The upper rotor of a toy drone hangs on this post, which passes on its drive and carries a stabilising bar. Heights are from the rotor's pitch pin. At −12.15 the post bears on a coupling: a 3.2 mm round pilot that becomes a 2 mm thick tongue from 3.6 to 6.3 mm above that face, crossed by a 1.4 × 5 mm screw at 4.9 mm. The pitch pin, 1 × 8 mm, is fixed in the post and lies 28° from the bar's length, anticlockwise from above. A second such pin at +10 lies square to the bar. The rotor's carrier has a 5.2 × 6.3 mm opening; the bar's hub is 2.4 mm thick with a 6.2 mm long, 3.3 mm wide opening, and must stop at 15° either way. Loads: 0.4 N lift, 8 mN·m drive torque. 100,000 a year, removable with one screwdriver.

Two pressed pins, a keyed socket and two stops in one small post point to moulded acetal, which is stiff and holds a press fit.

The post is 4.9 mm across below, to clear the carrier's opening, and 3.0 mm above, to clear the bar's. Both pin holes are 0.95 mm, 0.05 mm tight. The socket copies pilot and tongue with 0.06 mm play: the flats carry the torque, and the single cross screw only keeps the post on. A small boss hides the screw's point.

The stops are two shoulders reaching 3.8 mm from the axis, beyond the end of the bar's 3.1 mm half-opening. Their tops must lie at 10 − 1.2/cos 15° − 3.8 × tan 15° = 7.74 mm for the hub to land at 15°.

The post is moulded lying down, with a slide for the socket. The upper pin hole lies along the mould's pull and is moulded. The lower one slants across it, so it is drilled in a jig.

The part in build123d (millimetres):

```python
"""Rotor head."""

import math
from functools import cache
from build123d import *

SEAM_Z = 37.0  # middle of the drive, above the floor; TOWER_END, COUPLING_Z and SOCKET_Z count up from it
PITCH_Z = 63.0  # pitch pin of the upper rotor, above the floor; the part itself is drawn with this pin at z = 0
LINK_LENGTH = 10.0
FLYBAR_LEAD = 28  # the bar runs ahead of the blades
FLYBAR_TILT = 15
DRAFT = 1.0
PRESS = 0.05
SCREW_LENGTH = 5
SCREW_PILOT = 1.1
SCREW_CLEAR = 1.7
SCREW_HEAD = 2.7
PIN_D = 1.0
PIN_LENGTH = 8
TOWER_END = 12.6
BUSH_FLANGE = 0.4
END_PLAY = 0.1  # the coupling is pressed on against a shim of this thickness, before the unit goes into the pod
COUPLING_Z = TOWER_END + BUSH_FLANGE + END_PLAY / 2
COUPLING_D, COUPLING_FLANGE, COUPLING_BODY, COUPLING_LENGTH, COUPLING_TONGUE = 3.2, (4.2, 0.8), 4.4, 7.1, 2.0
COUPLING_PLAY, COUPLING_HOLE_Z = 0.06, 5.7  # in the socket of rotor head or lower rotor; the cross screw
SOCKET_Z = COUPLING_Z + COUPLING_FLANGE[1]  # where either socket bears on its coupling
CROSS_SCREW_Z = COUPLING_HOLE_Z - COUPLING_FLANGE[1]  # from that face
MAST_D, MAST_TOP_D, MAST_ABOVE, SHOULDER_REACH = 4.9, 3.0, 13.6, 3.8
MAST_BELOW = PITCH_Z - SEAM_Z - SOCKET_Z
CROSS_SCREW_SEAT = 2.2  # from the axis
FLYBAR_HALF = 1.2


def polar(r, angle):
    return r * math.cos(math.radians(angle)), r * math.sin(math.radians(angle))


def both_sides(half):
    return half + [(-c[0], *c[1:]) for c in reversed(half)]


def outline(corners, inset=0.0, z=0.0):
    """A face at height z from corners (x, y, radius), drawn in by inset all round."""
    points = [Vector(c[0], c[1], z) for c in corners]
    hand = math.copysign(1, sum(a.cross(b).Z for a, b in zip(points, points[1:] + points[:1])))
    bends = []
    for k, (point, corner) in enumerate(zip(points, corners)):
        come, go = (point - points[k - 1]).normalized(), (points[(k + 1) % len(points)] - point).normalized()
        turn = math.atan2(come.cross(go).Z, come.dot(go))
        left = Vector(0, 0, 1).cross((come + go).normalized())
        point = point + left * (hand * inset / math.cos(turn / 2))
        r = corner[2] if len(corner) > 2 else 0
        r = r and max(r - inset * hand * math.copysign(1, turn), 0.1)
        reach = r * math.tan(abs(turn) / 2)
        bends.append((point - come * reach, point + left * math.copysign(r / math.cos(turn / 2) - r, turn), point + go * reach, r))
    edges = []
    for k, (start, middle, end, r) in enumerate(bends):
        edges.append(Edge.make_line(bends[k - 1][2], start))
        if r:
            edges.append(Edge.make_three_point_arc(start, middle, end))
    return Face(Wire(edges))


def post(at, d, z0, z1, draft=DRAFT):
    """A round post or pin, d across at its free end z1, which widens by the draft toward z0."""
    plane = Plane((*at, z0), z_dir=(0, 0, z1 - z0))
    height = abs(z1 - z0)
    if not draft:
        return Solid.make_cylinder(d / 2, height, plane)
    return Solid.make_cone(d / 2 + height * math.tan(math.radians(draft)), d / 2, height, plane)


def spun(profile):
    """A solid of revolution about z from (r, z) corners."""
    return Solid.revolve(Plane.XZ * outline(profile), 360, Axis.Z)


def across_x(side_view, half=150):
    """A face drawn in (y, z), carried right across x."""
    return Solid.extrude(Plane.YZ.offset(-half) * side_view, (2 * half, 0, 0))


def coupling_spigot(play=0.0):
    """From the flange up: a round pilot, then a tongue with its flats toward y. With play, the socket for it."""
    r, half = (COUPLING_D + play) / 2, (COUPLING_TONGUE + play) / 2
    body, end = (z - COUPLING_FLANGE[1] + 3 * play for z in (COUPLING_BODY, COUPLING_LENGTH))
    mouth = [(0, -0.1), (r + 0.25, -0.1), (r, 0.3)] if play else [(0, 0), (r, 0)]
    with BuildPart() as spigot:
        add(spun([*mouth, (r, end - 0.3), (r - 0.3, end), (0, end)]))
        add(across_x(outline(both_sides([(3, -1), (3, body - 1.5), (half, body), (half, end - 0.3), (half - 0.2, end + 0.1)]))), mode=Mode.INTERSECT)
    return spigot.part


def cross_screw_holes(z):
    """Along y through a socket: clear under the head, and a pilot beyond the tongue."""
    axis = Plane((0, 0, z), z_dir=(0, 1, 0))
    return axis * spun([(0, -4), (SCREW_PILOT / 2, -4), (SCREW_PILOT / 2, 0), (SCREW_CLEAR / 2, 0), (SCREW_CLEAR / 2, CROSS_SCREW_SEAT), (SCREW_HEAD / 2 + 0.1, CROSS_SCREW_SEAT), (SCREW_HEAD / 2 + 0.1, 4), (0, 4)])


def cross_hole(d, angle, z=0.0):
    return Plane((0, 0, z), z_dir=(*polar(1, angle), 0)) * post((0, 0), d, -PIN_LENGTH / 2 - 0.6, PIN_LENGTH / 2 + 0.6, 0)


def head_socket():
    """For the coupling, and cored on up to the pitch pin."""
    return Pos(0, 0, -MAST_BELOW) * coupling_spigot(COUPLING_PLAY) + post((0, 0), COUPLING_TONGUE - 0.5, -MAST_BELOW, -1.4, 0.4)


@cache
def rotor_head_moulding():
    """x runs along the flybar; z = 0 is the pitch pin."""
    tilt = math.radians(FLYBAR_TILT)
    shoulder = LINK_LENGTH - FLYBAR_HALF / math.cos(tilt) - SHOULDER_REACH * math.tan(tilt)
    with BuildPart() as head:
        add(spun([(0, -MAST_BELOW), (MAST_D / 2, -MAST_BELOW), (MAST_D / 2, 1.3), (MAST_TOP_D / 2, 2.6), (MAST_TOP_D / 2, MAST_ABOVE, 1.2), (0, MAST_ABOVE)]))
        add(Plane((0, 0, CROSS_SCREW_Z - MAST_BELOW), z_dir=(0, -1, 0)) * post((0, 0), SCREW_PILOT + 1.4, 1.5, SCREW_LENGTH - CROSS_SCREW_SEAT))  # hides the screw's point
        # one screw holds the whole head, so that a broken rotor can be changed
        add([head_socket(), cross_screw_holes(CROSS_SCREW_Z - MAST_BELOW)], mode=Mode.SUBTRACT)
        # shoulders that stop the flybar
        with BuildSketch(Plane.XZ):
            add(outline(both_sides([(1, shoulder - 2.2), (SHOULDER_REACH, shoulder - 0.9), (SHOULDER_REACH, shoulder)])))
        extrude(amount=0.8, both=True)
        add(cross_hole(PIN_D - PRESS, 90, LINK_LENGTH), mode=Mode.SUBTRACT)
    return head.part


with BuildPart() as head:
    add(rotor_head_moulding())
    add(cross_hole(PIN_D - PRESS, FLYBAR_LEAD), mode=Mode.SUBTRACT)

result = head.part
```
